Please design the disc that closes the free end of a crane's rope drum, the end away from the gearbox.

The drum is a steel tube, 298 mm outside and 250 mm inside. One layer of 16 mm rope lies on it and stands out to a diameter of 318 mm; a slack rope must not climb over the end. Four bolted clamps hold the rope's end on the tube; their heels begin 6 mm from the disc's inner face. A turned shaft stub with a 129.6 mm boss passes through the disc's centre. The bearing on that stub is centred 44 mm beyond the disc's outer face and carries up to 35 kN across the axis. No torque enters at this end. The deck is 300 mm below the axis. Disc, tube and stub become one welded piece, painted for outdoor use. 40 a year.

The disc has two jobs: it carries the stub, and its rim fences in the rope. I laser-cut it from 20 mm S355.

The outside is 370 mm, so the rim stands 26 mm above the rope, 1.6 rope diameters. A loose turn would have to climb more than its own thickness to escape. The rim still clears the deck by 115 mm, and outside the tube there is a wide ledge for the weld. Along the tube the rope clamps leave that weld only 6 mm, so it gets a 4 mm throat with 5.7 mm legs, dressed back wherever a clamp would touch it. The bearing's force, 64 mm away, bends it with 35 × 0.064 = 2.2 kN m, which is about 8 MPa.

The hole is 130 mm, a 0.4 mm slide over the boss, which centres the stub well enough for welding. The bearing's force acts 54 mm from the disc's middle and bends the joint with 35 × 0.054 = 1.9 kN m. One fillet with a 5 mm throat round the boss sees about 28 MPa from that. The edges are broken by 0.3 mm, which also spares the rope.

The part in build123d (millimetres):

```python
"""Drum flange."""

import math
from build123d import *

EDGE_BREAK, HAND_HOLE = 0.3, 60  # on plate edges that stay open to the hand, also in openings from this size
FLANGE_T = 20
DRUM_FLANGE_D, DRUM_BOSS = 370, 130


def cut_edges(plate, welded=None):
    """On both faces of a plate: its outline, but for the edges that are welded along an axis, and the openings that a hand passes."""
    faces = plate.faces().filter_by(Plane.XY)
    outline = ShapeList(edge for face in faces for edge in face.outer_wire().edges())
    openings = [edge for face in faces for wire in face.inner_wires() if wire.length > math.pi * (HAND_HOLE - 1) for edge in wire.edges()]
    return [*(outline.filter_by(welded, reverse=True) if welded else outline), *openings]


with BuildPart() as flange:
    Cylinder(DRUM_FLANGE_D / 2, FLANGE_T)
    Hole(DRUM_BOSS / 2)
    chamfer(cut_edges(flange), EDGE_BREAK)

result = flange.part
```
